A mower head is kept from tipping forward by an adjustable link. Two equal lugs on the hitch hold the link's front pin. Design the lug; 120 a year.

Origin at the pin's axis, x to the rear, z up:
- The pin is 25 mm. The lugs' inner faces are 64 mm apart, with the link's eye and its spacers between.
- The hitch plate's rear face is upright at x = -32. It ends at z = +12 above and folds at z = -85, from where it slopes down and rearward at 54 degrees to the horizontal.
- A 60 x 40 cross tube lies against that face, from x = -32 to +28 and z = -82 to -42. It is the stiff member and should take the pull.
- The link pulls to the rear, 18 degrees below level, with up to 12 kN for the pair.

Both holes must line up after the hitch is welded.

The plate alone is thin, so the pull has to go into the cross tube. The lug is therefore a flat claw that grips the tube on its top, rear and underside, with 0.2 mm of play for assembly. It also lies against the plate above the tube and against the slope below it, which gives long weld lines.

It is laser-cut from 10 mm S355. The pin's hole is reamed to 25 mm in line with its twin after welding.

Each lug takes 6 kN. The pin stands 42 mm above the tube, so the level part of the pull, 5.7 kN, makes 239 Nm at the tube's top. The lug is 74 mm wide there: 239,000 / 9,130 = 26 MPa. Behind the tube the claw is 14 mm wide. Around the hole at least 12 mm of metal is left.

The part in CadQuery (millimetres):

```python
"""Top hitch lug. It grips the hitch tube on three sides. The origin here is the axis of the mower's rotor; the pin's axis is at x = 176, z = 250."""

import math
import cadquery as cq

PIN_D = 25
LUG_T = 10
HOOD = ((-248, -18), (-248, 65), (-107, 189), (122, 189), (268, -15), (318, -15), (326, -55))
HITCH_BEAM = (60, 80, 3)
HITCH_BEAM_X = 110
HITCH_T = 4
HITCH_TOP = 262
HITCH_TUBE, HITCH_TUBE_Z = (60, 40, 4), 188  # the cross tube, which takes the link's pull
LINK_FRONT = (176, 250)


def sin(degrees):
    return math.sin(math.radians(degrees))


def tan(degrees):
    return math.tan(math.radians(degrees))


def on_slope(z, off=0):
    """A point on the hood's rear slope, or so far off it."""
    return (HOOD[3][0] + (HOOD[3][1] - z) / tan(HOOD_SLOPE) + off / sin(HOOD_SLOPE), z)


HOOD_SLOPE = math.degrees(math.atan2(HOOD[3][1] - HOOD[4][1], HOOD[4][0] - HOOD[3][0]))


def hitch_back():
    """The rear face of the hitch plate, from its top to its fold."""
    x = HITCH_BEAM_X + HITCH_BEAM[0] / 2 + HITCH_T
    return (x, HITCH_TOP), (x, HOOD[3][1] - (x - on_slope(HOOD[3][1], HITCH_T)[0]) * tan(HOOD_SLOPE), 8)


(x, z), (depth, height, wall), (back, _) = LINK_FRONT, HITCH_TUBE, hitch_back()[0]
rear, top, low = back + depth + 0.2, HITCH_TUBE_Z + height / 2 + 0.2, HITCH_TUBE_Z - height / 2 - 0.2

# the lug's corners; a third number rounds that corner
points = [(back, HITCH_TOP), (back, top), (rear, top, 2 * wall), (rear, low, 2 * wall), (back + 8, low), on_slope(low - 14, HITCH_T),
          on_slope(125, HITCH_T), (rear + 14, low - 8, 20), (rear + 14, top, 40), (x + 27, z + 26, 24), (x - 25, z + 26, 10)]

lug = (
    cq.Workplane("XZ")
    .polyline([p[:2] for p in points]).close()
    .moveTo(*LINK_FRONT).circle(PIN_D / 2)
    .extrude(LUG_T / 2, both=True)
)
for p in points:
    if len(p) > 2:
        lug = lug.edges("|Y").edges(cq.selectors.NearestToPointSelector((p[0], 0, p[1]))).fillet(p[2])

result = lug
```
